- Job: one long side of the welded trough that joins a crane sling to two magnet pads and houses batteries.
- Datum: middle of the lower edge; x along, z up.
- Floor: 1,300 mm long, 6 mm thick, flush with the lower edge.
- Bulkheads: outer faces at x = ±454, from z = 6 to 193.
- End ribs inside: x = 454 to 570; top at z = 69 as far as x = 498, then falling to 28. Mirrored.
- Sling lugs outside: root from (554, 2) to (482, 98), 15 mm thick. A brace root runs from (479, 89) to (438, 58). Both mirrored.
- Lid: 940 mm long, rests on the top edge through a seal; M6 screws at x = ±140 and ±420, z = 185.
- Small brackets are welded inside.
- Load: 12 kN per lug, 78 mm out from the face.
- Outdoors; 200 a year.

The lid and bulkheads need full height only in the middle, so the wall is 193 mm high there. From x = 471 it slopes to a knee 77 mm high at x = 547, then to a 36 mm tip. That still backs the end ribs and the lug root, except for its lowest 3 mm.

It is laser-cut from 6 mm S355, which welds well and needs no tooling. The lug's upper end pushes the wall inward. Its brace crosses the bulkhead's line at x = 451, so this push goes into the bulkhead and not into bare sheet. The lug's lower end pulls outward beside the floor, which holds the wall there.

Four M6 threads take the lid, each with six turns in the plate. They are drilled and tapped in a jig after welding, because welding heat would shift holes made earlier. Paint follows the welding.

The part in CadQuery (millimetres):

```python
"""Wall, drawn lying flat: x runs along it, y is the brief's z, and the thickness runs along z."""

import cadquery as cq

PAD_H = 90
BEAM_L = 1300
BEAM_H = 193
PLATE = 6
BEAM_Z = PAD_H + 46
BEAM_TOP = BEAM_Z + BEAM_H
TIP_H, KNEE_X, KNEE_H, TOP_X = 36, 547, 77, 471
LID_T = 2
LID_SCREW_PITCH = 280
LID_SCREWS = 4
LID_SCREW_DOWN = 14
LID_M = 6
LID_SCREW_X = [(k - (LID_SCREWS - 1) / 2) * LID_SCREW_PITCH for k in range(LID_SCREWS)]
GASKET_T = 6
GASKET_SQUEEZE = 2
LID_TOP = BEAM_TOP + GASKET_T - GASKET_SQUEEZE + LID_T
WALL_TAPS = [(x, LID_TOP - LID_SCREW_DOWN - BEAM_Z) for x in LID_SCREW_X]

half = [(BEAM_L / 2, 0), (BEAM_L / 2, TIP_H), (KNEE_X, KNEE_H), (TOP_X, BEAM_H)]
wall = (
    cq.Workplane("XY")
    .polyline(half + [(-x, y) for x, y in reversed(half)])
    .close()
    .extrude(PLATE)
    .faces(">Z")
    .workplane(origin=(0, 0, 0))
    .pushPoints(WALL_TAPS)
    .hole(LID_M)
)

result = wall
```
